A gripper comes down over a framed panel with finished edges. Four fingers guide it into place, and when the panel is tilted upright it stands on two of them. Distances are down from the finger's root.

- Core: a steel rod, 20 mm across and 149 long, hangs from the root and takes the bending. The finger fits over it and is held by a 5 mm cross pin at 50.
- Panel edge: from 116 to 158, and 15 mm from the finger's axis. A groove runs along it from 129 to 145.
- Find the panel when the operator is up to 10 mm out.
- Load: 60 kg on two fingers, about 295 N each, sideways.
- Must not mark paint or wood; replaceable when worn.
- Reach no more than 220 mm.
- 160 a year, indoors.

Acetal slides on painted edges without marking them and turns cleanly from rod, which suits 160 a year. Alone it would be too soft: a solid 28 mm rod would bend more than 2 mm under 295 N where the panel bears. So the steel core carries the load and the acetal is its skin.

The outside is 28 mm, which leaves 1 mm to the panel's edge. The bore is 20.25 mm and 150 deep, so it slips over the core and keeps a wall of 3.9 mm, or 2.8 where the bore ends in the taper.

The finger is 190 mm long, 32 beyond the panel's underside. Its last 45 mm taper to an 8 mm tip, starting 13 mm above the panel's underside, so the panel bears only with the 13 mm of its edge above the groove. The tip's side is 10 mm further from the panel than the shank's, so with the 1 mm gap it finds a panel 11 mm out of place. A 5 mm hole across it takes the pin.

The model, in CadQuery:

```python
"""Finger. Its tip is at z = 0 and its root at z = 190."""

import cadquery as cq

FINGER_D = 28
FINGER_L = 190
FINGER_POINT = 45
FINGER_CORE, FINGER_PLAY, FINGER_PIN, FINGER_PIN_AT = (20, 150), 0.25, (5, 26), 50  # a steel core carries the upright load


def blind_hole(d, depth, top):
    """A hole that ends in the drill's point."""
    return (
        cq.Workplane("XZ")
        .polyline([(0, top), (d / 2, top), (d / 2, top - depth), (0, top - depth - 0.3 * d)])
        .close()
        .revolve(360, (0, 0), (0, 1))
    )


r = FINGER_D / 2
body = (
    cq.Workplane("XZ")
    .polyline([(0, 0), (4, 0), (r, FINGER_POINT), (r, FINGER_L - 1), (r - 1, FINGER_L), (0, FINGER_L)])
    .close()
    .revolve(360, (0, 0), (0, 1))
)
pin = (
    cq.Workplane("YZ", origin=(-r, 0, FINGER_L - FINGER_PIN_AT))
    .circle(FINGER_PIN[0] / 2)
    .extrude(FINGER_D)
)

result = body.cut(blind_hole(FINGER_CORE[0] + FINGER_PLAY, FINGER_CORE[1], FINGER_L)).cut(pin)
```
